- Fixed foot of a palletizing robot: carries the swivel and lets the cables in. Datum: centre of the sole, z up, cable entry toward +x; mm.
- Stand: eight M20 screws at (±320, ±270) and (±270, ±320).
- Swivel reducer: foot face at z 175, 290 pilot, twelve M16 on a 240 circle. Its old grease comes out at (0, −123).
- Cable tube, 90 outside, pressed in on the axis from z 134 up.
- Connector panel: 340 × 310, at x 530, centred at z 170, ten M6 round its edge. It is two plates, connector plate below and battery cover above, that meet at z 192 on one 3 mm foam gasket.
- Harness clamp: M6 at x 240, y ±106, z 63 and 91. Earth bar: M6 at x 422, y ±105, z 230.
- Stop lever: pivot at (505, 0, 325), 22 spigot and M12; its pads at (460, ±55, 341) take 29 kN.
- Gauge pin for the swivel's zero: 12, upright at (−325, 0), into the foot.
- Overturning moment 29 kN m, swivel torque 8.8 kN m.
- Dusty hall; 400 a year.

The base must be a stiff ring under the reducer and a hollow box for cables, so it is one cored sand casting in ductile iron, machined where stand, reducer and cable tube sit. The other neighbours are screwed to cast faces.

A round barrel with a wall of about 21 mm leads the overturning moment into a 720 mm square foot. The eight screws lie up to 419 mm from the tilting axis, so the worst one sees 29·0.419/0.70 = 17 kN. The foot is 40 mm thick at the four corner pads, 34 between them and 22 in the gutter round the barrel, so only the pads are ground flat on top. The two 20 mm locating holes stand at (−310, ±60), where 9 mm of iron remain to the foot's edge. At x −318 only about 1.6 mm would remain, which a sand casting's tolerance can use up.

The deck is 43 mm thick under the reducer. The M16 holes end about 7 mm short of its underside, so no grease leaks into the cable room. A drilled way leads old grease sideways to a plug on the barrel.

The connector box grows out of the barrel at the rear. Two lugs on its roof back the stop pads.

The part in CadQuery (millimetres):

```python
"""Base."""

import math
import cadquery as cq

STOP_PAD = (45, 30, 20)
DECK_Z = 180
STOCK = 3  # left on a casting where it is milled
DRAFT_ANGLE = 1.2
DRAFT = math.tan(math.radians(DRAFT_ANGLE))
LEAD_IN = 1  # chamfer at the mouth of a bore
PITCH = {6: 1, 8: 1.25, 12: 1.75, 16: 2}


def outline(plane, corners, inset=0.0):
    """The closed wire of lines and tangent arcs through corners (u, v, r), drawn in by inset."""
    arcs = []
    for k, (u, v, r) in enumerate(corners):
        a, b = corners[k - 1], corners[(k + 1) % len(corners)]
        first = math.atan2(v - a[1], u - a[0]) - math.pi / 2
        last = math.atan2(b[1] - v, b[0] - u) - math.pi / 2
        turn = (last - first + math.pi) % math.tau - math.pi
        r = r - inset if turn > 0 else -r - inset
        reach = (r + inset) / math.cos(turn / 2)
        cu = u - reach * math.cos(first + turn / 2)
        cv = v - reach * math.sin(first + turn / 2)
        arcs.append([(cu + r * math.cos(first + turn * t), cv + r * math.sin(first + turn * t)) for t in (0, 0.5, 1)])
    wire = plane.moveTo(*arcs[-1][2])
    for start, middle, end in arcs:
        wire = wire.lineTo(*start)
        if math.dist(start, end) > 1e-6:
            wire = wire.threePointArc(middle, end)
    return wire.close()


def both_sides(corners):
    """An outline that is symmetric about its u axis, from one half."""
    return [*corners, *((u, -v, r) for u, v, r in corners[::-1])]


def drafted(corners, lo, hi, parting):
    """An outline drawn up from lo to hi, with draft from a parting plane."""
    wires = [outline(cq.Workplane("XY", origin=(0, 0, z)), corners, DRAFT * (z - parting)).val() for z in (lo, hi)]
    return cq.Workplane(obj=cq.Solid.makeLoft(wires, True))


def spun(profile):
    """A profile of (radius, z) revolved about z."""
    return cq.Workplane("XZ").polyline(profile).close().revolve(360, (0, 0, 0), (0, 1, 0))


def drilled(places, d, depth):
    """Drilled holes at places. depth is that of the full diameter."""
    tool = spun([(0, STOCK), (d / 2, STOCK), (d / 2, -depth), (0, -depth - 0.3 * d)]).val()
    return places.eachpoint(lambda loc: tool.moved(loc), True)


def tapped(places, d, depth):
    """Threaded holes at places, each with its core hole running on below the thread."""
    core = round(d - PITCH[d] + 0.01, 1)
    bottom = depth + 3 * PITCH[d]
    tool = spun([
        (0, STOCK), (d / 2, STOCK), (d / 2, -depth),
        (core / 2, -depth), (core / 2, -bottom), (0, -bottom - 0.3 * core),
    ]).val()
    return places.eachpoint(lambda loc: tool.moved(loc), True)


FOOT, FOOT_T = 360, 40
FOOT_BOLTS = [(sx * a, sy * b) for a, b in ((320, 270), (270, 320)) for sx in (-1, 1) for sy in (-1, 1)]
BOX_X, BOX_HALF, BOX_Z = 530, 170, (15, 325)  # connector box
PANEL_Z = sum(BOX_Z) / 2
PANEL_SPLIT = 22  # the connector plate lies below it, the battery cover above
PANEL_SCREWS = [(u, v) for u in (-158, 0, 158) for v in (-143, PANEL_SPLIT - 12, PANEL_SPLIT + 12, 143) if u or abs(v) > 100 or u == 0]
PANEL_SCREWS = [(u, v) for u, v in PANEL_SCREWS if abs(v) > 100 or u]
PANEL_WINDOWS = [(-131, PANEL_SPLIT - 12), (PANEL_SPLIT + 12, 131)]
SLEEVE_D = 90
CARRIER_SCREW_R = 120
STOP_PIVOT, STOP_SPIGOT = (505, 0, BOX_Z[1]), (22, 10)
STOP_SWING, LEVER_HALF = 21, 15  # the stop lever swings aside so far that the turret turns a full 180 each way
SWIVEL_DRAIN, SUMP_AT = (0, -246, 162), (0, -123)  # old grease leaves here, from under the reducer
SWIVEL_ZERO = (-325, 0)
EARTH_SEAT = (422, 0, 230)
TRUNK_SEAT = (240, 0, 77)  # two lugs carry the harness's clamp

# foot, with a gutter round the barrel and a pad at each corner
quarter = [(FOOT - 8, 0, 330), (296, 178, 50), (FOOT, 232, 25), (FOOT, FOOT, 35), (232, FOOT, 25), (178, 296, 50)]
foot = [(c * u - s * v, s * u + c * v, r) for c, s in ((1, 0), (0, 1), (-1, 0), (0, -1)) for u, v, r in quarter]
base = drafted(foot, 0, 34, -STOCK).cut(spun([(240, 22), (290, 22), (302, 36), (240, 36)]))
pad = drafted([(242, 242, 32), (FOOT - 3, 242, 32), (FOOT - 3, FOOT - 3, 32), (242, FOOT - 3, 32)], 30, FOOT_T, 30)
for a in range(0, 360, 90):
    base = base.union(pad.rotate((0, 0, 0), (0, 0, 1), a))
base = base.union(spun([(0, 10), (262, 10), (262, 22), (251, 26), (247, 36), (244, DECK_Z + STOCK), (0, DECK_Z + STOCK)]))

# cable channel and connector box, with two stop lugs on top
box = [(180, BOX_Z[0], 9), (BOX_X, BOX_Z[0], 0), (BOX_X, BOX_Z[1], 0), (432, BOX_Z[1], 14), (400, 272, 20), (400, 165, 14), (180, 165, 9)]
plan = both_sides([(170, 140, 9), (390, 150, 30), (420, BOX_HALF, 30), (BOX_X + 30, BOX_HALF, 9)])
base = base.union(
    outline(cq.Workplane("XZ", origin=(0, BOX_HALF + 5, 0)), box).extrude(2 * BOX_HALF + 10)
    .intersect(outline(cq.Workplane("XY"), plan).extrude(400))
)

swing = math.radians(STOP_SWING)
lever = cq.Plane(origin=STOP_PIVOT, xDir=(math.cos(swing), -math.sin(swing), 0), normal=(0, 0, 1))
stop_y = LEVER_HALF + STOP_PAD[2]
stop_seat = cq.Plane(
    origin=lever.toWorldCoords((-62, stop_y, 16)).toTuple(),
    xDir=(math.cos(swing), -math.sin(swing), 0),
    normal=(-math.sin(swing), -math.cos(swing), 0),
)
seat_ends = [lever.toWorldCoords((-62 + u, stop_y, 0)) for u in (-25, 25)]
lug = (
    outline(
        cq.Workplane("XY", origin=(0, 0, BOX_Z[1] - 10)),
        [(p.x, p.y, 3) for p in seat_ends] + [(505, 125, 10), (505, BOX_HALF - 1, 4), (440, BOX_HALF - 1, 4)],
    )
    .extrude(359 - BOX_Z[1] + 10)
    .faces(">Z").edges().fillet(2)
    .cut(tapped(cq.Workplane(stop_seat), 8, 16))
)
base = base.union(lug).union(lug.mirror("XZ"))

# drain boss
base = base.union(
    cq.Workplane("XY", origin=(0, 0, SWIVEL_DRAIN[2]))
    .polyline([(0, -234), (12 + 2 * DRAFT * 12, -234), (12, -246), (0, -246)]).close()
    .revolve(360, (0, 0, 0), (0, 1, 0))
    .edges("<Y").fillet(1)
)

# the room inside
base = base.cut(spun([(0, -10), (228, -10), (224, 120), (208, 150), (165, 150), (150, 132), (0, 132)]))
base = base.cut(cq.Workplane("YZ", origin=(165, 0, 90)).rect(250, 122).extrude(285).edges("|X").fillet(14))
base = base.cut(
    outline(
        cq.Workplane("XZ", origin=(0, 154, 0)),
        [(422, 29, 12), (508, 29, 12), (508, 311, 12), (442, 311, 12), (422, 275, 12)],
    )
    .extrude(308)
    .faces("|Y").edges().fillet(8)
)
for low, high in PANEL_WINDOWS:
    base = base.cut(
        cq.Workplane("YZ", origin=(BOX_X - 40, 0, PANEL_Z + (low + high) / 2))
        .rect(292, high - low).extrude(41)
        .edges("|X").fillet(14)
    )

# clamp lugs and the boss under the stop pivot
base = base.union(
    cq.Workplane("YZ", origin=(TRUNK_SEAT[0] - 24, 0, TRUNK_SEAT[2]))
    .pushPoints([(-114, 0), (114, 0)]).rect(40, 52).extrude(24)
    .edges("|X").fillet(6)
)
base = base.union(cq.Workplane("XY", origin=(505, 0, BOX_Z[1] - 33)).circle(21).extrude(31))

# reducer seat and sleeve bore
base = base.cut(spun([
    (0, 126), (SLEEVE_D / 2 + LEAD_IN, 126), (SLEEVE_D / 2 + LEAD_IN, 132), (SLEEVE_D / 2, 132 + LEAD_IN),
    (SLEEVE_D / 2, DECK_Z - 5), (145, DECK_Z - 5), (145, DECK_Z - LEAD_IN), (145 + LEAD_IN, DECK_Z),
    (250, DECK_Z), (250, DECK_Z + 2 * STOCK), (0, DECK_Z + 2 * STOCK),
]))

# bolt holes, locating holes between the gutter and the cast edge, and zero hole
base = base.cut(cq.Workplane("XY").pushPoints(FOOT_BOLTS).circle(11).extrude(FOOT_T + STOCK))
base = base.cut(cq.Workplane("XY").pushPoints([(-310, -60), (-310, 60)]).circle(10).extrude(FOOT_T))
base = base.cut(cq.Workplane("XY").pushPoints([SWIVEL_ZERO]).circle(6).extrude(FOOT_T))

# threads for the carrier, the panel, the earth and the clamp
base = base.cut(tapped(cq.Workplane("XY", origin=(0, 0, DECK_Z - 5)).polarArray(CARRIER_SCREW_R, 15, 360, 12), 16, 26))
base = base.cut(tapped(cq.Workplane("YZ", origin=(BOX_X, 0, PANEL_Z)).pushPoints(PANEL_SCREWS), 6, 14))
base = base.cut(tapped(cq.Workplane("YZ", origin=EARTH_SEAT).pushPoints([(-105, 0), (105, 0)]), 6, 13))
base = base.cut(tapped(cq.Workplane("YZ", origin=TRUNK_SEAT).rarray(212, 28, 2, 2), 6, 13))

# stop pivot: a reamed seat above a thread
spigot_d, spigot_depth = STOP_SPIGOT
reamer_drill = spigot_d - 0.2
base = base.cut(
    spun([
        (0, STOCK), (spigot_d / 2, STOCK), (spigot_d / 2, -spigot_depth - 0.5),
        (reamer_drill / 2, -spigot_depth - 0.5), (reamer_drill / 2, -spigot_depth - 0.6),
        (0, -spigot_depth - 0.6 - 0.3 * reamer_drill),
    ]).translate(STOP_PIVOT)
)
base = base.cut(tapped(cq.Workplane("XY", origin=STOP_PIVOT), 12, 38))

# drain sump, way and port
base = base.cut(drilled(cq.Workplane("XY", origin=(*SUMP_AT, DECK_Z - 5)), 14, 18))
base = base.cut(drilled(cq.Workplane("XZ", origin=SWIVEL_DRAIN), 8.5, 118))
base = base.cut(cq.Workplane("XZ", origin=(0, -234, SWIVEL_DRAIN[2])).circle(5).extrude(12 + STOCK))

result = base
```
